Between a hot sample block and the aluminium frame that clamps it down sits this ring. Datum: the centre of the block's top face; x right, y rearward, mm.
- Block: 45.5 x 42, cycling from 55 to 95 °C.
- Frame: a pocket of 47.9 x 44.4 round the block; above it a lip, 1.5 over the block, with a window of 41.5 x 38. It presses down with 875 N, must stay cool, and centres the block through this part.
- Two oil plugs, 5.8 across, lie flush in the block's end faces at (22.75, 16.5) and (−22.75, −16.5), 4.1 below the datum. They must not work out.
- Two drive cans, 5.6 across, stick out by 4 from the same faces at (22.75, −16.5) and (−22.75, 16.5), also 4.1 below the datum. The part must clear them.
- Sample plate: 40 x 31, its underside 1 above the block, with the left rear corner cut by 4. A plate turned round must visibly stand up.
- Heated platen: closes over the plate. With no plate in, it comes down to 7.8 above the datum, and must not touch this part.
- A 1 ml spill, or 70% ethanol, must not pass between block and frame.
- 1,000 a year.

It must bear 875 N at 95 °C for years and still insulate, which is why I mould it in PEEK. The ring laps the block's edge by 2 mm, and 875 N / 334 mm² = 2.6 MPa is little for this plastic. With the frame 65 K cooler, about 0.00025 x 334 x 65 / 1.5 = 3.6 W leak up through its flat. Skirt and tabs, 258 mm² and 1 mm thick, pass at most 0.00025 x 258 x 65 / 1 = 4.2 W more, so up to about 8 W in all.

A skirt, 1 mm thick and 1.2 mm deep, fits round the block with 0.1 mm of play and centres it in the frame's pocket. Bedded in silicone, ring and skirt stop spills.

Two tabs reach down from the skirt over the oil plugs. They are 1 mm thick, and the frame's wall, 0.1 mm outside, backs them.

At the left rear the window's corner is filled, and a 6 mm post stands there. A plate put in correctly clears it by about 0.5 mm with its cut corner. One turned round lands on top of it, 6.5 mm too high, which nobody overlooks.

The part in build123d (millimetres):

```python
"""Bezel. Bedded in silicone, it seals the block to the clamp frame, takes the frame's load to the block's walls and keeps the heat from the frame."""

from build123d import *

BLOCK_L = 45.5
BLOCK_W = 42
BLOCK_R = 1.5
PADDLE_Y = 16.5
WINDOW_L = BLOCK_L - 4
WINDOW_W = BLOCK_W - 4
BEZEL_L, BEZEL_W, BEZEL_T, SKIRT_H, KEY_AT = BLOCK_L + 2.2, BLOCK_W + 2.2, 1.5, 1.2, (-19, 15.4)
XY = Plane.XY
CUT = Mode.SUBTRACT
ON = (Align.CENTER, Align.CENTER, Align.MIN)


def pad(sketch, plane, start, end, taper=0, mode=Mode.ADD):
    """Extrudes a sketch on one of the three main planes, from start to end along the third axis."""
    axis = Vector(*map(abs, plane.z_dir))
    solid = extrude([f if f.normal_at().Z > 0 else -f for f in sketch.faces()], abs(end - start), taper=taper, mode=Mode.PRIVATE)
    if (end - start) * axis.dot(plane.z_dir) < 0:
        solid = solid.mirror(XY)
    return add(Pos(axis * start) * plane.location * solid, mode=mode)


def prism(plane, start, end, *corners, r=0, taper=0, mode=Mode.ADD):
    """Extrudes a polygon, or the rectangle between two corners; r rounds it."""
    if len(corners) == 2:
        (a, b), (c, d) = corners
        corners = (a, b), (c, b), (c, d), (a, d)
    with BuildSketch() as outline:
        Polygon(*corners, align=None)
        if r:
            fillet(outline.vertices(), r)
    return pad(outline.sketch, plane, start, end, taper, mode)


def slab(length, width, start, end, **options):
    return prism(XY, start, end, (-length / 2, -width / 2), (length / 2, width / 2), **options)


def keyed(length, width, cut):
    """A rectangle without its left rear corner."""
    x, y = length / 2, width / 2
    return (-x, -y), (x, -y), (x, y), (cut - x, y), (-x, y - cut)


with BuildPart() as bezel:
    slab(BEZEL_L, BEZEL_W, -SKIRT_H, BEZEL_T, r=BLOCK_R + 1)
    slab(BLOCK_L + 0.2, BLOCK_W + 0.2, -SKIRT_H, 0, r=BLOCK_R, mode=CUT)
    prism(XY, 0, BEZEL_T, *keyed(WINDOW_L, WINDOW_W, 7), r=1.6, mode=CUT)
    for s in (1, -1):  # tabs that hold the oil plugs in
        prism(XY, -SKIRT_H, -6, (s * (BLOCK_L / 2 + 0.1), s * (PADDLE_Y - 2.5)), (s * BEZEL_L / 2, s * (PADDLE_Y + 2.5)), taper=0.6)
    with Locations((*KEY_AT, BEZEL_T)):  # a plate that is turned round stands on this post
        Cone(1.5, 1.3, 6, align=ON)

result = bezel.part
```
